- Holds a stiffening beam against a boiler's tube wall, yet lets the hot wall grow along it.
- Wall side: a flat steel tie bar, 200 mm high and 20 mm thick, which runs at about the tubes' 262 °C.
- Beam side: an I-beam 360 mm deep, lying along the wall, with its inner flange 180 mm high and 14 mm thick. It should stay cooler than the wall.
- Each beam has three of these. The middle one fixes it; at the outer ones the wall slides up to 11 mm along the beam.
- Load: 35 mbar in the furnace on 3.7 × 3.5 m of wall pushes outward with 45 kN. The beam and what is welded to it add up to 3.3 kN per clip, 200 mm out from its inner flange.
- Cladding rails start 225 mm above and below the beam's middle.
- Two beams per boiler, so 72 clips a year.

Sliding under load bends the clip along the beam. At a friction of 0.3, the 45 kN drags the clip sideways with 13.5 kN, 40 mm above its weld. In 40 mm plate, welded over the bar's 200 mm, that gives 13,500 × 40 / (200 × 40² / 6) = 10 MPa. In 10 mm plate it would be 160 MPa.

The clip is a C, plasma-cut from S355 plate and welded to the tie bar. One flat profile makes the whole T-slot, with nothing to bolt or adjust. The slot is 186 × 17 mm for a flange of 180 × 14 mm, so the beam stays free to slide.

The 40 mm back takes the furnace's push in plain compression. It also holds the beam off the hot bar, so that they touch only through the clips. More heat still radiates across the gap: a flange at 150 °C takes up about 0.4 kW per metre, or 1.4 kW between clips 3.5 m apart, against 0.9 kW at most through a clip.

Two jaws, 30 mm thick, reach over the flange and stop the beam from tipping off under its own weight. That pulls on the upper jaw with about 3.3 × 200 / 150 = 4.4 kN.

The jaws also take furnace load. The rear wall's beam is held by its clips alone, so the outer clips must pull back what the middle one pushes out: at most 45 / 4 = 11 kN per jaw, or 16 kN with the weight. At the jaw's tip, 45 mm from the middle of the 30 mm leg that carries it, this bends the leg with 16,000 × 45 / (40 × 30² / 6) = 120 MPa. Hot S355 yields at about 250 MPa, so the jaws hold. They decide the thickness: in 10 mm plate the leg would see 480 MPa.

The part in build123d (millimetres):

```python
"""Long buckstay clip. Welded on the tie bar, it holds the buckstay's inner flange in a T-slot, and slides along it as the hot wall grows."""

from build123d import *

LONG_STAY = (360, 180, 10, 14)
CLIP_BACK = 40
CLIP_JAW = 30
CLIP_T = 40
CLIP_PLAY = 3


def corners(u0, u1, v0, v1):
    return [(u0, v0), (u1, v0), (u1, v1), (u0, v1)]


def plate(outline, thickness, holes=(), windows=()):
    """Flat stock from z = 0, with round holes (u, v, d) and windows (u0, u1, v0, v1)."""
    with BuildPart() as part:
        with BuildSketch():
            Polygon(*outline, align=None)
            for u, v, d in holes:
                with Locations((u, v)):
                    Circle(d / 2, mode=Mode.SUBTRACT)
            for window in windows:
                Polygon(*corners(*window), align=None, mode=Mode.SUBTRACT)
        extrude(amount=thickness)
    return part.part


section = LONG_STAY

half, flange = section[1] / 2 + CLIP_PLAY, section[3] + CLIP_PLAY
top = CLIP_BACK + flange + CLIP_JAW

result = plate(corners(-half - CLIP_JAW, half + CLIP_JAW, 0, top), CLIP_T,
             windows=[(-half, half, CLIP_BACK, CLIP_BACK + flange), (CLIP_JAW - half, half - CLIP_JAW, CLIP_BACK, top)])
```
